Needed 200,000 times a year, this pin carries the rotor and propeller of a tiny direct-drive motor at about 45,000 rpm. Heights count from the motor's mounting face: two oiled bronze bushings with 1.03 mm bores guide it between 0 and 5.85 mm, an aluminium cap with a 0.98 mm bore is pressed on from 6.3 to 7.9 mm, and above that a plastic propeller needs a 0.45 mm lead-in and at least 4.5 mm of straight grip. Below, an E-clip for a 0.8 mm groove, 0.2 mm thick, bears up against a washer whose lower face is at −0.45 mm and takes the propeller's 0.2 N of lift; nothing may stick out below −1.3 mm, and the peak torque is 3.4 mN m.

Running in bronze and pressed into both aluminium and plastic, the pin needs a hard, smooth and rustproof surface. It is 420 stainless, cut from wire, grooved, hardened and ground to 1.0 mm. That leaves 0.03 mm for oil in the bushings and gives the cap its press.

Length follows from the two ends. The foot is at −1.1 mm, 0.2 mm inside the limit. The top is at 13.4 mm, which gives the propeller 5.5 mm, lead-in included. Both ends have 0.1 mm chamfers, so that they enter the bores without scraping.

The groove is 0.8 mm across and 0.4 mm wide, twice the clip's thickness. Lift pulls the shaft up, so in flight the clip sits on the lower flank and only that flank sets its place. Torque enters at the cap and leaves just above it, through the full section: 16 × 3.4 / (π × 1³) = 17 MPa, which is little for hardened steel.

CAD program (CadQuery, mm):

```python
"""Motor shaft. The origin lies at its foot, 1.1 below the motor's mounting face; +z points to the propeller."""

import cadquery as cq

SHAFT_D = 1
SHAFT_L = 14.5
GROOVE_D, GROOVE_W, GROOVE_AT = 0.8, 0.4, 0.45  # wider than the 0.24 of DIN 6799, so the clip bears on the outer flank only

shaft = cq.Workplane("XY").circle(SHAFT_D / 2).extrude(SHAFT_L).faces("<Z or >Z").edges().chamfer(0.1)
groove = (
    cq.Workplane("XY")
    .workplane(offset=GROOVE_AT)
    .circle(SHAFT_D)
    .circle(GROOVE_D / 2)
    .extrude(GROOVE_W)
)

result = shaft.cut(groove)
```
